- Side plate of a screen's tilt bracket. One stands on each side of a block that swivels on the screen's arm but does not tilt, and both turn with the screen.
- Datum: tilt axis; x toward the screen, z up, screen upright.
- On the axis: an M8 screw. A nylon friction washer, 24 mm across, rubs on the inner face under 950 N and needs a flat surface over its full width.
- Screen plate: 2.66 mm thick, back at x = 40, with slots 2.86 × 12.2 mm centred at z = 3 and z = -28. Nothing may stand out of its front.
- Below: a round arm end, 32 mm across, centred at x = -23, with its top at z = -21.6. On it lies a washer of the same width, up to z = -20. The cheek's inner face is 13.5 mm from the block's centre plane, which runs through the arm end's centre, so the cheek passes over both. With the screen swivelled aside, the arm lies crosswise and reaches forward to about x = -5 under one cheek.
- Tilts 25° down and 138° back.
- Each pair carries a 31.4 N screen and 4.1 N m of friction.
- 600 a year.

The main forces lie in the plane of the cheek or clamp it flat, so a laser-cut plate of 2.66 mm DC01 is enough, without a bend. It is welded to the screen plate and powder-coated black.

Round the 8.3 mm pivot hole, every edge stays at least 14 mm from the axis. The friction washer's 12 mm radius therefore rubs on full metal. The rear corners are rounded to 14 mm.

The front edge is 55 mm high, from z = 15 to z = -40, to take in both slots. From its foot, the lower edge slants up to the rear. A rectangular plate would have its lower rear corner in the arm even with the screen upright. The slanted edge runs 14 mm from the axis; with the screen tipped 25° down, it crosses the level of the arm's top, z = -21.6, at x = -3, and so clears the crosswise arm by 2 mm.

Two tabs, 12 mm wide, enter the slots and set the cheek's height and angle for welding. They are 2.36 mm long, so they end 0.3 mm below the plate's front and the screen still seats flat. The same cut piece fits either side.

The model, in OpenSCAD:

```openscad
// Tilt cheek, drawn flat: tilt axis at the origin, x toward the screen, y for the brief's z.

$fn = 96;

BRACKET_T = 2.66;
BRACKET_REACH = 40;
TAB = 12;
TAB_ZS = [3, -28];
CORNER_R = 14;
HOLE_D = 8.3;
eps = 0.01;

// Rounded at the two left corners, sharp at the others
module outline() {
    sharp = [[BRACKET_REACH - 4, -40], [BRACKET_REACH, -40], [BRACKET_REACH, 15]];
    hull() {
        offset(r = CORNER_R) offset(delta = -CORNER_R)
            polygon(concat([[-15, 15], [-15, -7]], sharp));
        polygon(sharp);
    }
}

linear_extrude(BRACKET_T) {
    difference() {
        outline();
        circle(d = HOLE_D);
    }
    for (z = TAB_ZS)
        translate([BRACKET_REACH - eps, z - TAB / 2])
            square([BRACKET_T - 0.3 + eps, TAB]);
}
```
